Behind the main brush of a robot vacuum, a flexible edge has to close the gap to the floor so that suction pulls dirt in from the front. It mounts in a slot of the brush guard, 153 mm long and 1.4 mm wide. The guard's wall there is 1.6 mm thick, and its underside is 4.5 mm above a hard floor. Above the wall the turning brush leaves 4.6 mm free over the slot's middle, but only 1.8 mm at 1.6 mm ahead of it. The lip can be fitted from that side. Between the slot and the brush's opening ahead of it, only a strip of the ABS wall 1.7 mm wide remains, along the slot's whole length.

The floating brush deck rests partly on this edge, with up to about 10 N shared with the brush. It is dragged both ways over tiles, grit and rugs, and should be replaceable. We need 30,000 a year.

The edge must bend both ways, resist wear and stay in its slot without glue. Its section is the same all along, so I extrude it in EPDM and cut it to 152.8 mm, which leaves 0.2 mm in the slot's length. Five holes and slits are then punched.

The section is a T with a shoulder under the guard's wall. The head is 3.2 mm wide and 1 mm thick, and rests on the guard's wall with 0.9 mm of overlap on each side of the slot, so the floor can't drag it out downward as long as the slot keeps its width. The neck is 1.5 mm thick in a 1.4 mm slot, and the slight squeeze takes up the play.

Below the guard the blade reaches 4.5 mm down, just to a hard floor, and tapers from 1.4 mm under the shoulder to 1 mm, which spreads the bend along it.

The neck's squeeze alone wouldn't keep the lip down. The floor pushes it up with its share of the 10 N, and once it has risen 0.8 mm, its head meets the turning brush. So the shoulder sits right under the guard's wall, 2.2 mm wide at its top, and catches the wall by 0.4 mm on each side of the slot. Even all 10 N, spread along the lip, press on these two ledges with less than 0.1 N/mm². The shoulder tapers into the blade over 1 mm, so that it can be pulled through the slot from above.

The strip ahead of the slot is too weak to keep the slot's width by itself: 1 N spread along it bows it by over 2 mm, and 1.8 mm is enough to let the head through. So I ask the guard's designer for five webs across the slot, each 2 mm long and as thick as the wall, one in the slot's middle and the others at a pitch of 25.5 mm to both sides. With them, 10 N spread along the strip bow it by less than 0.1 mm. Without them the floor can still drag the lip out, so the guard must have them before the two are used together.

The lip has five punched holes to match, each 3 mm long and reaching from the head down through the shoulder, with a slit from each hole to the tip. It is pressed down at the webs first: there the head bends, and the slit spreads over the web. The slits close again below the webs, so the edge stays shut at the floor; only 3 by 1 mm stays open under each web. A worn lip is pulled up by its head, a little at a time from one end.

CAD program (FreeCAD, mm):

```python
"""Guard lip. The deck rides on this lip and on the roller's blades."""

import FreeCAD as App
import Part
from FreeCAD import Vector

ROLLER_X = (-74, 83)
GUARD_LOW = 4.5
WEB_PITCH = 25.5  # five webs cross the guard's slot, one of them in its middle


def across(corners, x0, x1):
    """A side profile of (y, z) corners drawn along x."""
    points = [Vector(x0, y, z) for y, z in corners]
    face = Part.Face(Part.makePolygon(points + points[:1]))
    return face.extrude(Vector(x1 - x0, 0, 0))


def web_hole(x):
    """A hole for one of the guard's webs, and the slit from there to the tip, drawn 0.1 wide."""
    low, high = GUARD_LOW - 1, GUARD_LOW + 1.6
    hole = Part.makeBox(3, 4, high - low, Vector(x - 1.5, -2, low))
    slit = Part.makeBox(0.1, 4, low + 2, Vector(x - 0.05, -2, -1))
    return hole.fuse(slit)


# the shoulder under the guard's wall keeps the lip from rising into the brush
LIP_SECTION = [(-0.5, 0), (0.5, 0), (0.7, GUARD_LOW - 1), (1.1, GUARD_LOW), (0.75, GUARD_LOW), (0.75, GUARD_LOW + 1.6), (1.6, GUARD_LOW + 1.6), (1.6, GUARD_LOW + 2.6),
               (-1.6, GUARD_LOW + 2.6), (-1.6, GUARD_LOW + 1.6), (-0.75, GUARD_LOW + 1.6), (-0.75, GUARD_LOW), (-1.1, GUARD_LOW), (-0.7, GUARD_LOW - 1)]
LIP_LENGTH = ROLLER_X[1] - ROLLER_X[0] - 4.2

lip = across(LIP_SECTION, 0, LIP_LENGTH)
for k in range(-2, 3):
    lip = lip.cut(web_hole(LIP_LENGTH / 2 + k * WEB_PITCH))

result = lip.removeSplitter()
Part.show(result)
```
